Two hinged stainless claws slide out of a sampling barrel, and over the last 5 mm of their stroke something at the mouth must press them shut round the soil; that is this part's job. The barrel's mouth has an M25 × 1 thread, 6.5 mm deep, and the carriage that holds the claws stops 5 mm inside the mouth and needs at least 1 mm left for grit; each claw is part of a tube 15.6 mm across, with a rib 4 mm wide on its outside that rises at 20° towards the hinge. The drive pushes with up to 80 N, the claws should just meet at the end of the stroke whatever the tolerances, dry soil clings to them as they are drawn in, and two tools are built a year.

The claws' ribs have to strike a rim that can be moved along the barrel. So the part is a threaded ring, screwed in until the claws just meet and then held by a low-strength thread locker. I turn it from phosphor bronze, on which stainless claws slide without galling.

The ring is 3.5 mm long. With its face at the mouth, it leaves 1.5 mm under the carriage for grit.

Its bore is 15.7 mm, 0.1 mm more than the claws, over a land of 1.5 mm. The inner end of the land is the rim on which the ribs' ramps run. From there the bore widens at 45° towards the inside and leads the claws in. The outer edge of the bore stays sharp, so that it wipes soil off the claws as they return.

Two holes in the face, 1.6 mm across and 21 mm apart, take a pin spanner.

CAD program (OpenSCAD, mm):

```openscad
// Nose bush. The claws' ramps run on its inner rim. It is screwed in until they just meet at the end of the stroke,
// where 1.5 mm are left for grit under the claws' carriage.

$fn = 96;
eps = 0.01;

LEAD_IN = 0.3;
DRILL_POINT = 140;
RING_HOLE_D = 1.6;
CLAW_D = 15.6;
BUSH_D = 25;
BUSH_L = 3.5;
BUSH_BORE = CLAW_D + 0.1;
BUSH_LAND = 1.5;
BUSH_HOLE_R = 10.5;

function point_of(d) = d / 2 / tan(DRILL_POINT / 2);

module drilled(d, depth) {
    rotate_extrude()
        polygon([[0, eps], [d / 2, eps], [d / 2, -depth], [0, -depth - point_of(d)]]);
}

BUSH_OUTSIDE = [
    [BUSH_D / 2 - LEAD_IN, 0],
    [BUSH_D / 2, LEAD_IN],
    [BUSH_D / 2, BUSH_L - LEAD_IN],
    [BUSH_D / 2 - LEAD_IN, BUSH_L]
];
BUSH_INSIDE = [
    [BUSH_BORE / 2 + BUSH_L - BUSH_LAND, BUSH_L],  // the sharp outer edge wipes the claws
    [BUSH_BORE / 2, BUSH_LAND],
    [BUSH_BORE / 2, 0]
];
BUSH_HOLES = [[0, BUSH_HOLE_R], [0, -BUSH_HOLE_R]];

module bush() {
    difference() {
        rotate_extrude()
            polygon(concat(BUSH_OUTSIDE, BUSH_INSIDE));
        for (p = BUSH_HOLES)  // for a pin spanner
            translate(p)
                rotate([180, 0, 0])
                    drilled(RING_HOLE_D, BUSH_LAND);
    }
}

bush();
```
